A sloping brace holds up the mast of a spraying cart and carries its control box on the way. It falls toward the handle at 28.5° to level.

Distances run along its axis from the lower bolt's centre:
- Lower end: an eye block 22 mm square, whose face is at 12 mm.
- Upper end: the upright face of a flat bridge behind the mast, at 898 mm.
- Two cross bars for the box lie on top at 98 and 322 mm.
- A snag at the mast's top puts 170 N along the brace, either way.
- A hand leaning on the box adds up to 200 N with its weight, on one bar and as much as 111 mm off the axis.
- Both ends count as hinged.
- Outdoor-grade resistance to spray and washing; 60 a year.

Bending by the box decides the size, not the mast. With 200 N at 322 mm the moment is 200 × 322 × 576 / 898 = 41 N m. A 20 × 1.5 mm tube has 375 mm³, so it sees 110 MPa. The load off the axis twists it as well, with about 30 MPa of shear. Together that is some 121 MPa, against a yield of about 205.

Along its axis the tube would buckle only near 8.9 kN, so the 170 N from the mast hardly counts. A round tube suits a load that also twists.

It is sawn from 304 tube, 886 mm long on its axis. The lower end is square, to meet the eye block's face. The upper end is mitred at 28.5°, so that it lies flat on the upright bridge and can be welded all round.

The eye block and the bridge shut both ends of the tube, and without a vent the hot air inside would blow through the last of the weld. A 4 mm hole through the wall lets it out. It lies on the underside, 10 mm from the lower end, which keeps it clear of the weld. It also drains the tube: about 0.15 ml stays in the corner, where a hole at 15 mm would hold back 0.5 ml. Twist and bending together put under 160 MPa on the hole's edge, still below the yield.

The part in CadQuery (millimetres):

```python
"""Stay. From its lower end at z = 0 up to the mitre that meets the bridge."""

import math
import cadquery as cq

SLOPE = 41
TUBE_D = 22
TUBE_WALL = 1.5
FOOT_L = 24
HOOP_TO = 1006
REEL_BLOCK_H = 32
SEAT_T = 10
HOOP_N = -(REEL_BLOCK_H + SEAT_T + TUBE_D / 2)  # square to the slope, from the line of the reel chain
POST_X = -57
STAY_D, STAY_SLOPE, STAY_EYE = 20, 28.5, -32
WEEP_D, STAY_WEEP_Z = 4, 10  # vent for the welding, and drain
BRIDGE_BACK = POST_X + 34


def sin(angle):
    return math.sin(math.radians(angle))


def cos(angle):
    return math.cos(math.radians(angle))


DESK_X = HOOP_TO * cos(SLOPE) - HOOP_N * sin(SLOPE)
STAY_L = (DESK_X - BRIDGE_BACK) / cos(STAY_SLOPE) + STAY_EYE - FOOT_L / 2


def round_tube(d, wall, length):
    return cq.Workplane("XY").circle(d / 2).circle(d / 2 - wall).extrude(length)


mitre = cq.Plane(
    origin=(0, 0, STAY_L),
    xDir=(cos(STAY_SLOPE), 0, sin(STAY_SLOPE)),
    normal=(-sin(STAY_SLOPE), 0, cos(STAY_SLOPE)),
)
above_mitre = cq.Workplane(mitre).rect(4 * STAY_D, 4 * STAY_D).extrude(2 * STAY_D)

# toward -x, the underside
weep = cq.Workplane("YZ", origin=(0, 0, STAY_WEEP_Z)).circle(WEEP_D / 2).extrude(-STAY_D)

stay = round_tube(STAY_D, TUBE_WALL, STAY_L + STAY_D).cut(above_mitre).cut(weep)

result = stay
```
